- Closes the rear of a servo motor, carries its rear bearing and houses its encoder. 100,000 a year.
- Datum: joint face z = 0, rearward positive, y up, seen from the rear.
- Housing: 60 square, corner reliefs R5 about (±24.75, ±24.75); bore 56.2 H7; O-ring 54 x 1.2; M3 threads 9.5 deep at (-16.6, 26.7) and each quarter turn.
- Bearing 28 x 8 from z = -9.5, then wave washer 1.2, shim 0.2. Loads: 144 N radial, up to 127 N axial.
- Potting, bore 38, ends at z = -4.5. Leads above it, radius 18.8 to 24.3, reach z = -0.6; at 90° only -3.
- Encoder carrier: pilot 19.8, seat z = 2.3, M2 screws at radius 20, 90/210/330°. Board 45 across.
- Cover: seat z = 12.6, flange 54, height 3.4, plug 49.6 x 3.3, O-ring 49 x 1.8, M2 screws in R2.4 ears at (12.2, 25.9) and each quarter turn; prised off by tabs, 4 wide out to radius 29.2, at 0° and 270°.
- Receptacle: 20.5 x 10.5 at x = 19.3, y = 31, z = 5.5; M2 at ±8.2; its 5 x 2.8 plug passes inside.
- IP67, 100 °C.

One part has to centre a bearing, hold two seals and make room for a board, so I cast it in A380 and machine only the faces that need it. At this volume the die pays for the hub, floor, bosses and wire passage.

The register is 56.17 mm across. Its groove root of 54.4 leaves 0.9 mm for the 1.2 mm cord, a squeeze of 25%. The cover's gland of 52.3 round a 49.6 plug squeezes its 1.8 mm cord equally.

The bearing hub is 34.4 mm outside at its front end, which leaves 3.2 mm of wall round the seat. It widens with its draft and still clears the 38 mm potting by 1.6. The floor starts at z = -0.5 to let the leads pass, and the upper screw boss stops at -1.5.

The M3 heads sit in notches at z = 11.5, so M3 x 20 screws reach 8.5 mm into the housing. The cover's screw holes stay blind and lie outside its O-ring. Two notches, 1 mm deep, take a blade under the cover.

CAD program (CadQuery, mm):

```python
"""End shield."""

import math
import cadquery as cq

FRAME = 60
BOLT_CIRCLE = 70
HOUSING_L = 73
RELIEF_R = 5
LOBE_R = 2
RELIEF_DRAFT = 2
DRAFT = 1
LEAD_IN = 0.4
HALF = FRAME / 2
BOLT_XY = BOLT_CIRCLE / 2 * math.cos(math.radians(45))
REGISTER_D = 56.2
COVER_TAP = (2, 1.6, 4.6, 5.3)
SHELF_TAP = (2, 1.6, 4.6, 5.3)
SHIELD_L, SHIELD_EDGE = 16, 0.6
EAR_XY, EAR_L, EAR_HOLE, NOTCH_R, NOTCH_EDGE = (-16.6, 26.7), 11.5, 3.4, 3.3, 1.2
SHELF_X, SHELF_W, SHELF_L, SHELF_TOP, SHELF_TIP, SHELF_ROOT = 19.3, 20.5, 11, 31, 27, 23.4
REAR_BEARING = (12, 17.1, 28, 8)  # 6001, sealed
REAR_BEARING_AT, WAVE_H, HUB_D, HUB_HOLE = 63.5, 1.2, 34.4, 20  # the bearings' undersize widths and end play let the wave washer out to its working height
SHIM = (20, 28, 0.2)  # DIN 988; it keeps the wave washer, 2.15 high when free, off the aluminium
REGISTER_L, REGISTER_PLAY, REGISTER_IN = 3.8, 0.03, 51.4
REGISTER_GROOVE = (54.4, 1.6)
FLOOR_FRONT, FLOOR_REAR, CHAMBER_D, CHAMBER_DRAFT = -0.5, 2.3, 49.4, 2
COVER_SEAT, COVER_PILOT_D, COVER_PILOT_L, GLAND_D, GLAND_L, GLAND_LEAD = 12.6, 49.8, 3.5, 52.3, 2.3, 0.5
COVER_SCREW_XY, COVER_PLAY = (12.2, 25.9), 0.25  # the screws stand outside the O-ring, so their holes stay blind, clear of the wires' passage
POST_R, POST_ANGLES, POST_BOSS_D, POST_BOSS_AT = 20, (90, 210, 330), 5, -1.5  # the motor's leads pass under the upper boss
WIRE_POCKET, WIRE_FLOOR, WIRE_WAY = (10.3, 6.9), 27.6, (4.4, 6.6)  # the harness passes with its plug on, turned sideways
PRY_ANGLES, PRY_W, PRY_FROM, PRY_DEEP = (0, 270), 5, 27.4, 1  # notches for a blade
COVER_D = 54
COVER_EAR_R = 2.4
COVER_H = SHIELD_L - COVER_SEAT
ENCODER_AT = 78.5
ENCODER_SCREWS = 16.4


def tan(degrees):
    return math.tan(math.radians(degrees))


def polar(r, degrees):
    return r * math.cos(math.radians(degrees)), r * math.sin(math.radians(degrees))


def turned_by(point, degrees):
    c, s = polar(1, degrees)
    return point[0] * c - point[1] * s, point[0] * s + point[1] * c


def pinwheel(point):
    return [turned_by(point, 90 * k) for k in range(4)]


def rounded_outline(corners):
    """A face through corners (x, y) or (x, y, radius)."""
    face = cq.Face.makeFromWires(cq.Wire.makePolygon([cq.Vector(*c[:2]) for c in corners], close=True))
    for radius in sorted({c[2] for c in corners if len(c) > 2}):
        spots = [c[:2] for c in corners if c[2:] == (radius,)]
        face = face.fillet2D(radius, [v for v in face.Vertices() if any(math.dist(v.toTuple()[:2], s) < 1e-4 for s in spots)])
    return face


def revolved(*corners):
    """A round piece, from corners (diameter, z) or (diameter, z, radius) of its half section."""
    section = rounded_outline([(c[0] / 2, *c[1:]) for c in corners])
    section = section.rotate(cq.Vector(0, 0, 0), cq.Vector(1, 0, 0), 90)
    return cq.Workplane(obj=cq.Solid.revolve(section, 360.0, cq.Vector(0, 0, 0), cq.Vector(0, 0, 1)))


def drafted(outline, at, height, angle):
    """The outline raised along z, its sides leaning in by the angle; outline(lean) gives the wire moved in by lean."""
    foot = outline(0.0).moved(cq.Location((0, 0, at)))
    head = outline(height * tan(angle)).moved(cq.Location((0, 0, at + height)))
    return cq.Workplane(obj=cq.Solid.makeLoft([foot, head], True))


def drilled(tap, point=118):
    """A blind tapped hole, sunk from z = 0 toward -z."""
    thread, drill, tapped, deep = tap
    tip = drill / 2 * tan(90 - point / 2)
    return revolved((0, 0), (thread, 0), (thread, -tapped), (drill, -tapped), (drill, -deep), (0, -deep - tip))


def frame_corners(inset=0.0, lean=0.0):
    """The square body, with a relief about each bolt hole."""
    side, wall = HALF - inset - lean, BOLT_XY - RELIEF_R - inset
    root = wall + RELIEF_R * tan(RELIEF_DRAFT) - lean / sum(polar(1, RELIEF_DRAFT))
    mouth = root - (side - root) * tan(RELIEF_DRAFT)
    lobe, relief = LOBE_R - inset - lean, RELIEF_R + inset + lean
    quarter = [(side, mouth, lobe), (root, root, relief), (mouth, side, lobe)]
    return [(*turned_by(c, 90 * k), c[2]) for k in range(4) for c in quarter]


SHELF_Z = ENCODER_AT - HOUSING_L
SHELF_SCREW_X = [SHELF_X - ENCODER_SCREWS / 2, SHELF_X + ENCODER_SCREWS / 2]
HUB_AT = REAR_BEARING_AT - HOUSING_L
HUB_FLOOR = HUB_AT + REAR_BEARING[3] + WAVE_H + SHIM[2]
WAY_X = SHELF_X - (WIRE_POCKET[0] - WIRE_WAY[0]) / 2 + 0.15


def cover_outline(play=0.0):
    """A disc with four ears."""
    reach, angle = math.hypot(*COVER_SCREW_XY), math.degrees(math.atan2(COVER_SCREW_XY[1], COVER_SCREW_XY[0]))
    disc, ear, bend = COVER_D / 2 + play, COVER_EAR_R + play, 1.2 - play
    # centre of the fillet between disc and ear, with the ear along x
    y = ear + bend
    x = math.sqrt((disc + bend) ** 2 - y**2)
    spread = math.degrees(math.atan2(y, x))
    dx, dy = polar(bend, 135 - spread / 2)
    outline = cq.Workplane("XY").moveTo(*polar(disc, angle - 90 + spread))
    for k in range(4):
        at = angle + 90 * k
        outline = (
            outline.threePointArc(polar(disc, at - 45), polar(disc, at - spread))
            .threePointArc(turned_by((x + dx, -y + dy), at), turned_by((x, -ear), at))
            .lineTo(*turned_by((reach, -ear), at))
            .threePointArc(polar(reach + ear, at), turned_by((reach, ear), at))
            .lineTo(*turned_by((x, ear), at))
            .threePointArc(turned_by((x + dx, y - dy), at), polar(disc, at + spread))
        )
    return outline.close().val()


def shelf(top=SHELF_TOP):
    """The pad for the encoder receptacle, which overhangs one relief."""
    left, right = SHELF_X - SHELF_W / 2, SHELF_X + SHELF_W / 2
    outline = rounded_outline([(left, SHELF_ROOT), (SHELF_X - 1, SHELF_ROOT), (right, SHELF_TIP, 0.8), (right, top + 1), (left, top + 1)])
    pad = cq.Workplane(obj=cq.Solid.extrudeLinear(outline, cq.Vector(0, 0, SHELF_L), DRAFT))
    return pad.cut(cq.Workplane("XY", origin=(SHELF_X, top + 2.5, 0)).box(2 * SHELF_W, 5, 4 * SHELF_L))


def notched_outline(lean=0.0):
    """The shield behind its four ears, with a notch for each screw's head."""
    half, radius = 6 + lean, NOTCH_R + lean
    notches = [
        rounded_outline([(x + i * half, y + j * half, radius) for i, j in ((-1, -1), (1, -1), (1, 1), (-1, 1))])
        for x, y in pinwheel((EAR_XY[0] + NOTCH_R - 6, EAR_XY[1] - NOTCH_R + 6))
    ]
    face = rounded_outline(frame_corners(EAR_L * tan(DRAFT), lean)).cut(*notches).Faces()[0]
    # the sharp corners at both ends of each notch
    sharp = [v for v in face.Vertices() if any(4 < math.dist(v.toTuple()[:2], ear) < 5 for ear in pinwheel(EAR_XY))]
    return face.fillet2D(NOTCH_EDGE - lean, sharp).outerWire()


def shield_outside():
    """The drafted body with its screw notches, shelf, and the cover's recess and pry notches, still solid."""
    body = (
        drafted(lambda lean: rounded_outline(frame_corners(lean=lean)).outerWire(), 0, EAR_L, DRAFT)
        .union(drafted(notched_outline, EAR_L, SHIELD_L - EAR_L, DRAFT))
        .faces(">Z")
        .edges()
        .fillet(SHIELD_EDGE)
        .union(shelf())
        .cut(drafted(lambda lean: cover_outline(COVER_PLAY - lean), COVER_SEAT, COVER_H + 1, -2))
    )
    for start, floor, width in ((GLAND_D / 2, COVER_SEAT, PRY_W + 0.2), (PRY_FROM, COVER_SEAT - PRY_DEEP, PRY_W)):
        notch = cq.Workplane("XY", origin=(start + 3, 0, floor)).rect(6, width).extrude(SHIELD_L - floor + 1, taper=-3)
        for angle in PRY_ANGLES:
            body = body.cut(notch.rotate((0, 0, 0), (0, 0, 1), angle))
    return body


def shield_webs():
    """Floor, bearing hub and screw bosses inside the shield."""
    hub_foot = HUB_D + 2 * (FLOOR_FRONT - HUB_AT) * tan(2)
    webs = revolved((0, HUB_AT), (HUB_D, HUB_AT), (hub_foot, FLOOR_FRONT, 0.9), (REGISTER_IN - 0.4, FLOOR_FRONT, 0.9), (REGISTER_IN, -REGISTER_L),
                    (REGISTER_D - REGISTER_PLAY, -REGISTER_L), (REGISTER_D - REGISTER_PLAY, 0), (0, 0))
    boss = cq.Workplane("XY", origin=(POST_R - 2, 0, POST_BOSS_AT)).slot2D(4 + POST_BOSS_D, POST_BOSS_D).extrude(-POST_BOSS_AT, taper=-3)
    for angle in POST_ANGLES:
        webs = webs.union(boss.rotate((0, 0, 0), (0, 0, 1), angle))
    return webs


def chamber():
    """The encoder's room."""
    foot = CHAMBER_D - 2 * (COVER_SEAT - FLOOR_REAR) * tan(CHAMBER_DRAFT)
    return revolved((0, FLOOR_REAR), (foot, FLOOR_REAR, 0.9), (CHAMBER_D, COVER_SEAT), (0, COVER_SEAT))


def shelf_plane(x, y):
    """A workplane that looks down into the shelf."""
    return cq.Workplane(cq.Plane(origin=(x, y, SHELF_Z), xDir=(1, 0, 0), normal=(0, -1, 0)))


def wire_way():
    """The pocket under the encoder receptacle and the passage from it to the encoder."""
    pocket = (
        shelf_plane(SHELF_X, SHELF_TOP + 1)
        .sketch().rect(*WIRE_POCKET).vertices().fillet(1).finalize()
        .extrude(SHELF_TOP + 1 - WIRE_FLOOR, taper=1.5)
    )
    passage = (
        shelf_plane(WAY_X, WIRE_FLOOR)
        .sketch().rect(*WIRE_WAY).vertices().fillet(0.9).finalize()
        .extrude(12, taper=1.5)
    )
    return pocket.union(passage)


SHIELD_REGISTER = [(REGISTER_D - REGISTER_PLAY - 2 * LEAD_IN, -REGISTER_L), (REGISTER_D - REGISTER_PLAY, -REGISTER_L + LEAD_IN), (REGISTER_D - REGISTER_PLAY, 0)]
SHIELD_BORE = [(REAR_BEARING[2] + 2 * LEAD_IN, HUB_AT), (REAR_BEARING[2], HUB_AT + LEAD_IN), (REAR_BEARING[2], HUB_FLOOR), (HUB_HOLE, HUB_FLOOR), (HUB_HOLE, FLOOR_REAR)]


def make_end_shield():
    thread = SHELF_TAP[0]
    shield = (
        shield_outside()
        .union(shield_webs())
        .cut(chamber())
        .cut(wire_way())
        .cut(cq.Workplane("XY").pushPoints(pinwheel(EAR_XY)).circle(EAR_HOLE / 2).extrude(SHIELD_L))
    )
    # bearing seat, register with its O-ring groove, and the cover's gland
    shield = (
        shield.cut(revolved((0, HUB_AT), *SHIELD_BORE, (0, FLOOR_REAR)))
        .cut(revolved(*SHIELD_REGISTER[:2], (REGISTER_D + 1, -REGISTER_L + LEAD_IN), (REGISTER_D + 1, -REGISTER_L)))
        .cut(
            cq.Workplane("XY", origin=(0, 0, -REGISTER_L / 2))
            .circle(HALF)
            .circle(REGISTER_GROOVE[0] / 2)
            .extrude(REGISTER_GROOVE[1] / 2, both=True)
        )
        .cut(revolved((0, COVER_SEAT), (GLAND_D + 2 * GLAND_LEAD, COVER_SEAT), (GLAND_D, COVER_SEAT - GLAND_LEAD), (GLAND_D, COVER_SEAT - GLAND_L), (COVER_PILOT_D, COVER_SEAT - GLAND_L),
                      (COVER_PILOT_D, COVER_SEAT - COVER_PILOT_L), (0, COVER_SEAT - COVER_PILOT_L)))
    )
    # tapped holes for cover, encoder and receptacle
    for x, y in pinwheel(COVER_SCREW_XY):
        shield = shield.cut(drilled(COVER_TAP).translate((x, y, COVER_SEAT)))
    return (
        shield.cut(cq.Workplane("XY").pushPoints([polar(POST_R, a) for a in POST_ANGLES]).circle(thread / 2).extrude(4, both=True))
        .cut(drilled(SHELF_TAP).rotate((0, 0, 0), (1, 0, 0), -90).translate((SHELF_SCREW_X[0], SHELF_TOP, SHELF_Z)))
        .cut(shelf_plane(SHELF_SCREW_X[1], SHELF_TOP).circle(thread / 2).extrude(6))
    )


result = make_end_shield()
```
